Design the gripping finger of a hand-held toy that lifts 20 g objects, from thin card to things 75 mm wide; two face each other in one plane, and 40,000 are made a year. Measured from its front pivot, its second pivot lies 20 mm back and 13.5 mm outward, and both are 2 mm pins held in the finger, with links turning on them just below. When shut, the front pivot stands 4.65 mm from the centre line and the finger is turned 1.9° inward, and the tips must then meet 45 to 60 mm ahead; when open, it stands 36 mm out and is turned 11.5° outward. The tip may press with 5 N, and children handle it.

Card needs tips that meet, while a round object needs a hollow, so the inner edge has both. The tip lies 51.5 mm ahead of the pivot and 3.2 mm inward. The 1.9° turn adds 1.7 mm and the 0.6 mm tip radius takes back about 0.25 mm, which brings the tip to the centre line.

Behind it, six teeth follow a hollow arc at a pitch of about 7 mm. Crests and gullets are rounded to 1 mm, so that they neither splinter nor scratch.

Laser-cut 2.5 mm plywood suits such an outline, and one piece turned over serves both sides. The back is arched to leave depth behind the teeth. At the worst gullet 5 N on the tip gives about 4 MPa. Both pivot holes are 1.9 mm to grip the pins, and the heel's 3.5 mm radius leaves 2.5 mm of wood around its hole.

The part in CadQuery (millimetres):

```python
"""Jaw."""

from math import acos, atan2, cos, degrees, radians, sin
import cadquery as cq

PLY = 2.5  # basswood plywood, as sold for model kits
PIN_D = 2
TIGHT_HOLE = PIN_D - 0.1
JAW_HEEL, HEEL_R = cq.Vector(20, 13.5), 3.5
JAW_WAIST, JAW_CROWN, JAW_SHOULDER, JAW_NOSE, JAW_TIP = (4.5, 13.3), (-12.5, 15), (-44, 8.8), (-52, 2), (-51.5, -3.2)
JAW_BELLY, BELLY_R, WAIST_R, TIP_R = (0, -3.2), 5, 6, 0.6
TEETH, TEETH_CENTRE, CREST_R, ROOT_R = 6, cq.Vector(-26, -50.5), 52.7, 56.2
FIRST_TOOTH_ANGLE, TOOTH_PITCH_ANGLE, TOOTH_R = 75, 7.5, 1
FIRST_GULLET, LAST_GULLET = (-10.3, 1.8), (-48.4, -0.7)


def polar(radius, angle):
    return cq.Vector(radius * cos(radians(angle)), radius * sin(radians(angle)))


def heading(a, b):
    return degrees(atan2(b.y - a.y, b.x - a.x))


def tangent_point(centre, radius, point, turn):
    """Where a line from the point touches the circle; turn is 1 or -1 for the two sides."""
    point = cq.Vector(point)
    return centre + polar(radius, heading(centre, point) + turn * degrees(acos(radius / (point - centre).Length)))


def corners_at(body, *points):
    uprights = body.edges("|Z")
    corners = []
    for point in map(cq.Vector, points):
        corners.append(uprights.edges(cq.selectors.NearestToPointSelector((point.x, point.y, PLY / 2))).val())
    return body.newObject(corners)


teeth = [TEETH_CENTRE + polar(ROOT_R if k % 2 else CREST_R, FIRST_TOOTH_ANGLE + k * TOOTH_PITCH_ANGLE / 2) for k in range(2 * TEETH - 1)]
heel_out, heel_in = tangent_point(JAW_HEEL, HEEL_R, JAW_WAIST, -1), tangent_point(JAW_HEEL, HEEL_R, JAW_BELLY, 1)

jaw = (
    cq.Workplane("XY")
    .moveTo(*JAW_WAIST)
    .threePointArc(JAW_CROWN, JAW_SHOULDER)
    .tangentArcPoint(JAW_NOSE, relative=False)
    .tangentArcPoint(JAW_TIP, relative=False)
    .polyline([LAST_GULLET, *reversed(teeth), FIRST_GULLET, JAW_BELLY, heel_in], includeCurrent=True)
    .threePointArc(JAW_HEEL + cq.Vector(HEEL_R, 0), heel_out)
    .close()
    .extrude(PLY)
)
jaw = corners_at(jaw, FIRST_GULLET, *teeth, LAST_GULLET).fillet(TOOTH_R)
jaw = corners_at(jaw, JAW_BELLY).fillet(BELLY_R)
jaw = corners_at(jaw, JAW_WAIST).fillet(WAIST_R)
jaw = corners_at(jaw, JAW_TIP).fillet(TIP_R)

pin_holes = cq.Workplane("XY").pushPoints([(0, 0), JAW_HEEL]).circle(TIGHT_HOLE / 2).extrude(PLY)

result = jaw.cut(pin_holes)
```
